Catches what runs off the pan of a laboratory balance, and lifts off for washing with under 10 N.

Datum: pan axis, top of the housing's deck.

- Deck: level. Four cones at x ±82, y ±85.25 locate the part; they are 9 mm wide at the foot, 4 mm high, with 60° flanks.
- Below: a moving pan support reaches up to 10 mm. Touching it spoils the reading.
- Through it: four moving buffers at x ±68, y ±68, with heads 12.5 mm across, over which the part is lifted.
- Above: the pan, 182 mm square. Its underside is at 17.5 mm. Its skirts reach down to 9 mm at the corners, but only to 15.5 mm over the middle 162 mm of each side. Overload sinks it by 1.5 mm.
- An opening in the deck, on the pan axis, must stay dry.
- Water, 70% ethanol.
- Yearly need: 4,000.

Spills have to be led past four holes and a moving support, in a few millimetres of height. I press the plate from 1.2 mm stainless 304, which stands washing and ethanol. It weighs about 4 N.

The raised middle has its top at 12.5 mm. That leaves 1.3 mm above the moving support, and 1.5 mm below the pan's skirts when overload sinks them.

Liquid runs off into a gutter on each side, open at both ends, so it leaves in front of and behind the pan. The gutters rest on the deck, and their 60° inner flanks fit round the locating cones. Upright walls outside them stop splashes, 2.8 mm from the pan. Aprons close the front and rear.

The buffer holes are 15 mm wide, which leaves 1.25 mm round the heads. A lip raised by 1.5 mm keeps standing liquid out of each. The holes are pierced after forming, because pressing the lips would stretch them.

CAD program (CadQuery, mm):

```python
"""Shield plate. The origin lies on the pan axis, 74 mm below the top of the deck."""

import math
import cadquery as cq

DECK_Z = 74
PAN = 182
SHIELD_T, SHIELD_W, SHIELD_TOP, SHIELD_RAKE = 1.2, 190, 89, 7
PLATEAU_Z, PLATEAU_W, GUTTER_ANGLE, GUTTER_R, APRON_W, APRON_Z, APRON_FOOT = 86.5, 162, 60, 3.5, 156, 74.5, 170.5
BUFFER = 68
BUFFER_HOLE = 15
LIP_H = 1.5
RELIEF = 1.5
BUFFERS = [(x, y) for x in (-BUFFER, BUFFER) for y in (-BUFFER, BUFFER)]


def tan(degrees):
    return math.tan(math.radians(degrees))


def profile(line, t, plane, radii=None):
    """Outline of a sheet of thickness t along a middle line. Its bends have the inside radius t, or these middle radii."""
    radii = radii or [1.5 * t] * (len(line) - 2)
    outline = cq.Workplane(plane)
    # up the left side of the line, then back along the other
    for path, bends in ((line, radii), (line[::-1], radii[::-1])):
        points = [cq.Vector(*p) for p in path]
        runs = [(b - a).normalized() for a, b in zip(points, points[1:])]
        sides = [cq.Vector(-u.y, u.x) * (t / 2) for u in runs]
        start, end = points[0] + sides[0], points[-1] + sides[-1]
        begin = outline.moveTo if path is line else outline.lineTo
        outline = begin(start.x, start.y)
        for i, r in enumerate(bends):
            setback = r * math.tan(runs[i].getAngle(runs[i + 1]) / 2)
            a = points[i + 1] - runs[i] * setback + sides[i]
            b = points[i + 1] + runs[i + 1] * setback + sides[i + 1]
            outline = outline.lineTo(a.x, a.y).tangentArcPoint((b.x, b.y), relative=False)
        outline = outline.lineTo(end.x, end.y)
    return outline.close()


def bent(line, t, plane, half, radii=None):
    """Bent sheet, run half to each side of the plane."""
    return profile(line, t, plane, radii).extrude(half, both=True)


def mirrored(half):
    return [(-x, z) for x, z in reversed(half)] + half


GUTTER_Z, KNEE = DECK_Z + SHIELD_T / 2, (PLATEAU_W / 2 - 0.35, PLATEAU_Z - SHIELD_T / 2)
SHIELD_LINE = [KNEE, (KNEE[0] + (KNEE[1] - GUTTER_Z) / tan(GUTTER_ANGLE), GUTTER_Z), ((SHIELD_W - SHIELD_T) / 2, GUTTER_Z), ((SHIELD_W - SHIELD_T) / 2, SHIELD_TOP)]
APRON_LINE = [((PAN - SHIELD_T) / 2, KNEE[1]), ((PAN - SHIELD_T) / 2, APRON_Z)]
SHIELD_RADII = [GUTTER_R, GUTTER_R, 1.5 * SHIELD_T, 1.5 * SHIELD_T, GUTTER_R, GUTTER_R]
LIP_R = BUFFER_HOLE / 2 + 0.9
LIP_LINE = [(0, KNEE[1] + LIP_H), (LIP_R, KNEE[1] + LIP_H), (LIP_R + LIP_H, KNEE[1]), (LIP_R + LIP_H + 1, KNEE[1])]
pierced = True

section = bent(mirrored(SHIELD_LINE), SHIELD_T, "XZ", PAN / 2, SHIELD_RADII)
aprons = bent(mirrored(APRON_LINE), SHIELD_T, "YZ", APRON_FOOT / 2)
heel = GUTTER_Z + GUTTER_R
lip = profile(LIP_LINE, SHIELD_T, "XZ").revolve(360, (0, 0, 0), (0, 1, 0))

aprons = aprons.intersect(
    cq.Workplane("XZ")
    .polyline(mirrored([(APRON_W / 2, PLATEAU_Z + 1), (APRON_W / 2, PLATEAU_Z - 2 * SHIELD_T), (APRON_FOOT / 2, APRON_Z)]))
    .close()
    .extrude(PAN, both=True)
)

# reliefs beside the aprons
reliefs = (
    cq.Workplane("XY", origin=(0, 0, PLATEAU_Z))
    .rarray(1, PAN, 1, 2)
    .box(APRON_W + 2 * RELIEF, 4 * RELIEF, 10)
)
side = (
    cq.Workplane("YZ")
    .polyline(mirrored([(PAN / 2 - SHIELD_RAKE, SHIELD_TOP), (PAN / 2, heel + 1), (PAN / 2, heel)]))
    .close()
    .extrude(SHIELD_W, both=True)
    .edges("|X and >Z")
    .fillet(3)
)
ends = (
    cq.Workplane("XY", origin=(0, 0, heel))
    .rarray(SHIELD_W, 1, 2, 1)
    .box(4 * SHIELD_T, PAN, 20, centered=(True, True, False))
    .cut(side)
)
shield = aprons.union(section.cut(reliefs).cut(ends))

# raised lips keep spills out of the buffers' holes
buffers = cq.Workplane("XY").pushPoints(BUFFERS)
shield = shield.cut(buffers.circle(LIP_LINE[-1][0] - 0.1).extrude(2 * SHIELD_TOP))
for x, y in BUFFERS:
    shield = shield.union(lip.translate((x, y, 0)))
if pierced:
    shield = shield.cut(
        cq.Workplane("XY").pushPoints(BUFFERS).circle(BUFFER_HOLE / 2).extrude(2 * SHIELD_TOP)
    )

result = shield
```
